- Guides the free end of a long tube where it passes through a circuit board, so that a magnetic encoder ring on the tube stays centred over its sensor.
- Datum: the board's underside. The board is 1.6 mm thick and has a 25 mm hole.
- The encoder ring's hub, 23 mm across, runs through the hole from -0.5 to 3.1 mm. Above 3.1 mm the ring widens to 44.6 mm and turns over the board.
- A second ring spins under the board, with its top at -1.5 mm.
- The hub turns up to 270° either way, at 225°/s at most. Side load is slight.
- No oil may reach the board, and the sensor reads weak magnetic fields.
- 6,000 a year.

The bush has to run dry beside live tracks and a magnetic sensor. Phenolic fabric laminate slides without oil, insulates and is not magnetic. It is turned from tube.

The bore is 23.08 mm, which leaves 0.04 mm a side round the hub: enough to turn freely, and all that the ring can wander. At 225°/s the surface slides at only 45 mm/s.

The sleeve is 24.9 mm outside, so a thin film of adhesive bonds it into the 25 mm hole. A collar 0.8 mm high and 27.3 mm across rests on the board and sets the height.

Total length is 2.9 mm, because both rings are close. The top stays 0.7 mm under the wide part of the encoder ring, and the lower end 1 mm above the spinning one. Chamfers at the bore's top and the sleeve's lower edge help hub and bush go in.

The model, in build123d:

```python
"""Steady bush. Bonded in the encoder board, it steadies the far end of the cable tube and keeps its ring centred on the sensor. The board's underside lies at z = 17.5"""

from build123d import *

PRELOAD_T = 1.5
STEADY_R, STEADY_SEAT_R, STEADY_Z = 11.5, 12.5, 17
BOARD_T = 1.6
SPACERS = (16, 8)
ENCODER_BOARD_Z = PRELOAD_T + SPACERS[0]


def broken(corners):
    """An outline's points; a corner with a third number is chamfered by that much."""
    points = []
    for k, corner in enumerate(corners):
        here = Vector(corner[:2])
        for other in (corners[k - 1], corners[(k + 1) % len(corners)]) if len(corner) > 2 else (None,):
            point = here + (Vector(other[:2]) - here).normalized() * corner[2] if other else here
            points.append((point.X, point.Y))
    return points


def half_section(corners):
    """The sketch of a round piece, from (radius, z) corners."""
    return Face(Wire.make_polygon([(r, 0, z) for r, z in broken(corners)]))


def steady_bush_section():
    bore, seat, board = STEADY_R + 0.04, STEADY_SEAT_R - 0.05, ENCODER_BOARD_Z + BOARD_T
    return [(bore, STEADY_Z), (seat, STEADY_Z, 0.3), (seat, board), (seat + 1.2, board), (seat + 1.2, board + 0.8), (bore, board + 0.8, 0.3)]


corners = steady_bush_section()

with BuildPart() as piece:
    revolve(half_section(corners), Axis.Z)

result = piece.part
```
